The wall between a turbocharger's compressor and its bearing housing.

- Datum: the bearing housing's end face. It has a 38 mm bore with a thrust bearing 5 mm down, a 45 mm O-ring in the face, and M4 threads at 30.5 mm radius (20°, 110°, 200°, 280°). On the bearing lies a 0.5 mm sheet oil deflector, 33.6 mm across. Both are open toward the drain, the bearing by a notch 12 mm wide.
- A split ring on the shaft seals in a 10 mm bore at the datum. Just below it, a 14 mm flinger throws oil, which must reach the drain at 0°.
- The compressor housing has a 115 mm bore and seats 6 mm above the datum; its rim stops 0.2 mm above it. Five M6 bolts at 62 mm radius hold it from behind. A 2.5 mm dowel at 50.5 mm radius, 47°, clocks it.
- The 49 mm wheel's back is 5 mm above the datum; its hub reaches down to 2 mm. The hub flares from 11 mm across at its end to 26 mm at the wheel's back, where a 12 mm radius blends the two.
- Boost: 1.5 bar. 100,000 a year.

One part locates the bearing, seals oil and air, and forms the diffuser's wall, so I die cast it in A380 and turn both sides.

The plate is 6 mm thick and 114.9 mm across. It stands 0.2 mm proud of the housing's rim, so the M6 heads clamp it onto its seat. They overlap it by only 2.5 mm, which is a weak spot. Boost pushes about 1.6 kN on the joint, or 310 N a bolt.

A spigot enters the 38 mm bore and presses on the thrust bearing with 0.04 mm of nip. Inside it, a gutter round the seal bore catches the flung oil and leads it down through the bearing's notch to the drain. A step 0.59 mm deep in the spigot's end keeps the deflector in place, with 0.09 mm of play.

The front is dished 0.5 mm clear of wheel and hub, but only 0.33 mm at the radius that blends them. A rebate 1.5 mm deep at the rim takes an O-ring. Five pockets, 2.5 mm deep in the back, even out the wall for casting. The four holes are countersunk, which keeps the screw heads out of the air's path. They open into the boost outside the 45 mm O-ring, so the screws need a sealing coat under the head.

The part in CadQuery (millimetres):

```python
"""Backplate. z runs along the shaft toward the compressor wheel; the datum, the bearing housing's end face, lies at z = 66."""

from math import cos, radians, sin, tan
import cadquery as cq

LEAD = 0.3


def polar(r, angle):
    return (r * cos(radians(angle)), r * sin(radians(angle)))


def spaced(count, first):
    return [first + 360 * k / count for k in range(count)]


COLD_JOINT = 66
THRUST_Z = (57.5, 61)
THRUST_R = 19
THRUST_NIP = 0.04
DEFLECTOR_R = 17
DEFLECTOR_T = 0.5
FLINGER_Z = (63.7, 64.5)
GUTTER_R = 15.5
PLATE_SCREWS = [polar(30.5, a) for a in (20, 110, 200, 280)]  # one is out of step, so the backplate fits one way
CORD_W = 2.7
CORD_DEPTH = 1.5
SEAL_BORE_D = 10
WHEEL_HUB = 68
WHEEL_BACK = 71
WHEEL_R = 24.5
SUPERBACK = [(5.5, WHEEL_HUB), (13, WHEEL_BACK)]  # the hub stands out behind the disc and unloads the bore
DIFFUSER = 72
PLATE_R = 57.5
PAD_ANGLE = 47
COLD_DOWEL = polar(50.5, PAD_ANGLE)
COLD_DOWEL_D = 2.5


def outline(points):
    """A polygon; a third number rounds that corner."""
    corners = [p[:2] for p in points]
    sketch = cq.Sketch().polygon(corners + corners[:1])
    for x, y, *radius in points:
        if radius:
            sketch = sketch.reset().vertices(cq.selectors.NearestToPointSelector((x, y, 0))).fillet(radius[0])
    return sketch.reset()


def turned(points):
    """Revolves an (r, z) outline about the Z axis."""
    return cq.Workplane("XZ").placeSketch(outline(points)).revolve(360, (0, 0, 0), (0, 1, 0))


DRIP_LIP, DEFLECTOR_SEAT = FLINGER_Z[1] + 0.4, THRUST_Z[1] + DEFLECTOR_T + 0.05
GUTTER = [(6.3, DRIP_LIP), (7.5, DRIP_LIP + 1, 1), (GUTTER_R - 0.2, DRIP_LIP + 1, 1.5), (GUTTER_R, DEFLECTOR_SEAT)]  # leads what the flinger throws round the seal, to the drain
BACKPLATE_BACK = [(SEAL_BORE_D / 2, DRIP_LIP + 0.7), (SEAL_BORE_D / 2 + 0.4, DRIP_LIP), *GUTTER, (DEFLECTOR_R, DEFLECTOR_SEAT), (DEFLECTOR_R, THRUST_Z[1] - THRUST_NIP), (THRUST_R - 0.03 - LEAD, THRUST_Z[1] - THRUST_NIP),
                  (THRUST_R - 0.03, THRUST_Z[1] - THRUST_NIP + LEAD), (THRUST_R - 0.03, COLD_JOINT), (PLATE_R - 0.05, COLD_JOINT)]
BACKPLATE_FRONT = [(PLATE_R - 0.05, DIFFUSER - CORD_DEPTH), (PLATE_R - CORD_W, DIFFUSER - CORD_DEPTH), (PLATE_R - CORD_W, DIFFUSER), (WHEEL_R + 0.5, DIFFUSER), (WHEEL_R + 0.5, WHEEL_BACK - 0.5),
                   *[(r + 0.3, z - 0.5) for r, z in SUPERBACK[::-1]], (SEAL_BORE_D / 2, WHEEL_HUB - 0.5)]


def backplate_pocket(start, end, r=43.5, width=10, height=3.5, taper=8):
    """A drafted slot along an arc, with round ends."""
    bottom = width / 2
    top = bottom - height * tan(radians(taper))
    section = cq.Workplane("XZ", origin=(r, 0, COLD_JOINT - 1))
    channel = (
        section.polyline([(-bottom, 0), (bottom, 0), (top, height), (-top, height)])
        .close()
        .revolve(end - start, (-r, 0, 0), (-r, 1, 0))
    )
    tip = (
        section.polyline([(0, 0), (bottom, 0), (top, height), (0, height)])
        .close()
        .revolve(180, (0, 0, 0), (0, 1, 0))
    )
    return (
        channel.union(tip.rotate((r, 0, 0), (r, 0, 1), 180))
        .union(tip.rotate((0, 0, 0), (0, 0, 1), end - start))
        .rotate((0, 0, 0), (0, 0, 1), start)
    )


part = turned(BACKPLATE_BACK + BACKPLATE_FRONT)
for a in spaced(5, 44):
    part = part.cut(backplate_pocket(a + 11, a + 61))

front = cq.Workplane("XY", origin=(0, 0, DIFFUSER))
part = part.copyWorkplane(front).pushPoints(PLATE_SCREWS).cskHole(4.5, 9.2, 90)
part = part.copyWorkplane(front).pushPoints([COLD_DOWEL]).hole(COLD_DOWEL_D + 0.1, 3.5)

result = part
```
